This is the lower end of the pedestal between a gripper and its robot. A round column, 133 mm outside and 123 mm inside, stands on its centre, braced by four 10 mm gussets that reach 116.5 mm from the centre at 45 degrees to the main axes. Below lies an 8 mm deck, 310 mm wide, drilled for eight M12 screws on a 250 mm circle, at 30 and 60 degrees in each quarter, with two 10 mm spring pins on the same circle at 0 and 180 degrees. In motion, the hanging gripper and its bricks load it with 5.7 kN and a tilting moment of 0.6 kN m. Sixty are needed a year; the pedestal comes off for service and must return to the same place.

A flat ring is enough: S235, 290 mm across and 13 mm thick, laser-cut. It stays within the 310 mm deck and leaves 20 mm from each screw's centre to the edge.

At the column's edge the pull peaks at 5,700 / 418 + 600,000 / (π × 66.5²) = 57 N/mm. Taken as a plain cantilever of 58.5 mm to the screws, the 13 mm plate works at about 118 MPa, before the gussets help.

The central hole is 110 mm, so the whole wall of the column stands on metal with 6.5 mm to spare inside.

Welding pulls a ring like this out of flat. It is therefore cut with stock on its underside and faced after the pedestal is welded. The eight 13.5 mm screw holes and the two 10 mm pin holes are made after that. The pin holes have a 0.5 mm chamfer underneath and bring the pedestal back to its centre. They don't settle which way round it stands: pins and screws also match after half a turn. A 3 mm punch mark on top, 5 mm in from the rim beside the pin at 0 degrees, therefore shows the way. The deck's designer is asked for another 3 mm mark facing it, 5 mm outside the rim, which leaves 5 mm to the deck's edge. The pedestal goes back with the two marks side by side.

The model, in build123d:

```python
"""Foot."""

import math
from build123d import *

CLEAR = {4: 4.5, 6: 6.6, 8: 9, 10: 11, 12: 13.5}
LEAD_IN = 0.5
FOOT_D, FOOT_T = 290, 13
FOOT_HOLE_D = 110
DOWEL_D = 10
WRIST_CIRCLE = 250
WRIST_PLACES = 12
MARK_D, MARK_INSET = 3, 5  # punch mark, and its distance from the rim


def polar(d, count, start=0):
    return [(d / 2 * math.cos(a), d / 2 * math.sin(a)) for a in (math.radians(start + 360 * k / count) for k in range(count))]


FOOT_HOLES = [hole for k, hole in enumerate(polar(WRIST_CIRCLE, WRIST_PLACES)) if k % 3]  # the flange on top of the column has holes for the robot's wrist on the same circle, and a long key reaches these screws through them
DOWELS = polar(WRIST_CIRCLE, 2)

with BuildPart() as foot:
    with BuildSketch():
        Circle(FOOT_D / 2)
        Circle(FOOT_HOLE_D / 2, mode=Mode.SUBTRACT)
    extrude(amount=FOOT_T)
    with Locations(*DOWELS):
        Hole(DOWEL_D / 2)
    chamfer(foot.edges().group_by(Axis.Z)[0].filter_by(lambda e: e.radius < DOWEL_D), LEAD_IN)
    with Locations(*FOOT_HOLES):
        Hole(CLEAR[12] / 2)
    with Locations((FOOT_D / 2 - MARK_INSET, 0, FOOT_T)):  # faces a mark on the deck, as pins and screws also match after half a turn
        Cone(0, MARK_D / 2, MARK_D / 2, align=(Align.CENTER, Align.CENTER, Align.MAX), mode=Mode.SUBTRACT)

result = foot.part
```
